Fingers must not reach the propellers of our underwater robot. This guard closes the front of a thruster duct, and the water that the propeller needs comes through it. There are three per robot, so 60 a year.

Datum: the duct's axis and its front rim, 138 mm across. Two lugs on the duct, 12 mm wide, run outward at -30 and 210 degrees until they meet frame plates 78.7 mm from the axis. Each lug has an M3 thread at radius 73.

The blades turn about 24 mm behind the rim. The propeller's blunt nose turns only 2 mm behind it. The nose is 49 mm across at its foot and has six holes, 6 to 6.5 mm wide at radius 12, for screws and cooling water.

ISO 13857 applies: a slot over 6 and up to 8 mm wide needs at least 20 mm to the hazard. Keep the inlet as open as you can. Thrust is up to 43 N, and the thrusters also run in reverse, when the water leaves through this guard; salt water, and hands on the edges.

The slot width follows from the distance. With 24 mm to the blades I may use slots up to 8 mm, and I take 7.8 for tolerance.

Four rings of slots, between bars of 2 mm and six spokes of 4 mm, leave about 52 per cent of the disc open. An outer rim of 4 mm lies on the duct.

Six rings of 7.8 mm slots would open 61 per cent, but through the inner two a finger would reach the turning nose, whose holes pass only 3 to 6 mm behind the guard, where such slots need 20 mm. In their place the guard has a plain middle, 59.6 mm across. It covers the nose and the innermost 5 mm of the blades, and cooling water still gets in round the nose.

A finger can also slant inward to the nose's flank. Measured from the guard's outer face, the flank is 21 mm from the third ring, which is enough, but it would be only 14 mm from a fourth ring of 7.8 mm slots. The innermost slots are therefore 5.8 mm wide: up to 6 mm the standard asks for 10 mm, and they have 15. That costs 2 per cent of the disc.

The nose leaves no room for anything behind the face, so the guard is a flat sheet. I use 5052-H32, 1.9 mm thick, cut by laser in one pass; a woven or welded grille would need a frame. The spokes run into the plain middle and tie the rings together, which keeps the thin bars from bowing and the middle off the nose.

Two ears, 12 mm wide, follow the duct's lugs out towards the frame, with holes of 3.4 mm for the screws. They end at 78.2 mm from the axis, 0.5 mm short of the frame plates: with no gap, an ear cut a little long would hold its lug off the plate.

Two screws are enough. When the thruster runs ahead, the rim supports the guard all round against the flow. In reverse the flow pushes the guard off the rim, away from the propeller, and the screws hold it. Their line lies 36.5 mm from the axis, and the guard bears on the rim 31 mm beyond it. Even if the guard took all 43 N, the screws would carry 43 x (36.5 + 31) / 31 = 94 N, or 47 N each, which is little for an M3 thread, even in plastic. Tumbling rounds the many cut edges before anodising.

The model, in build123d:

```python
"""Inlet guard."""

import math
from build123d import *

WEB = 2.66
TUNNEL_OFFSET = 160
PLATE_ANGLE = 30  # the lugs' slope below the X axis
CLEAR = {2: 2.4, 2.5: 2.9, 3: 3.4, 4: 4.5, 5: 5.5, 6: 6.6, 10: 10.2}  # clearance holes by screw size


def polar(r, angle):
    return r * math.cos(math.radians(angle)), r * math.sin(math.radians(angle))


DUCT_D = 138
GUARD_SHEET, GUARD_RIM, GUARD_SLOT, GUARD_BAR, GUARD_SCREW_R = 1.9, 4, 7.8, 2, 73
GUARD_SPOKES = 6
GUARD_SPOKE = 4
INLET_RINGS = 4  # more would open onto the propeller's nose
INNER_SLOT = 5.8  # the innermost ring's, beside the nose
EAR_GAP = 0.5  # between the ears and the frame plates
LUG_WIDTH = 12
LUG_ANGLES = (-PLATE_ANGLE, 180 + PLATE_ANGLE)
LUG_REACH = TUNNEL_OFFSET * math.sin(math.radians(PLATE_ANGLE)) - WEB / 2
CUT = Mode.SUBTRACT
GUARD_SCREWS = [polar(GUARD_SCREW_R, a) for a in LUG_ANGLES]


def grille(rings):
    """Rings of slots between spokes. Slots under 8 wide keep a finger within 20 of the face (ISO 13857); the blades are about 24 behind the duct's rim.
    The innermost slots, under 6 wide, keep it within 10; the nose's flank is 15 off."""
    with BuildSketch() as sketch:
        Circle(DUCT_D / 2)
        for k in range(rings):
            slot = GUARD_SLOT if k < rings - 1 else INNER_SLOT
            r = DUCT_D / 2 - GUARD_RIM - slot / 2 - k * (GUARD_SLOT + GUARD_BAR)
            span = 360 / GUARD_SPOKES - 2 * math.degrees(math.asin((slot + GUARD_SPOKE) / 2 / r))
            with PolarLocations(0, GUARD_SPOKES):
                SlotArc(Edge.make_circle(r, start_angle=-span / 2, end_angle=span / 2), slot, mode=CUT)
    return sketch.sketch


def duct_lugs():
    with BuildSketch() as sketch:
        with Locations(*[Rot(0, 0, a) * Pos(DUCT_D / 2 - 2, 0) for a in LUG_ANGLES]):
            Rectangle(LUG_REACH - EAR_GAP - DUCT_D / 2 + 2, LUG_WIDTH, align=(Align.MIN, Align.CENTER))
    return sketch.sketch


with BuildPart() as piece:
    with BuildSketch():
        add([grille(INLET_RINGS), duct_lugs()])
        with Locations(*GUARD_SCREWS):
            Circle(CLEAR[3] / 2, mode=CUT)
    extrude(amount=GUARD_SHEET)

result = piece.part
```
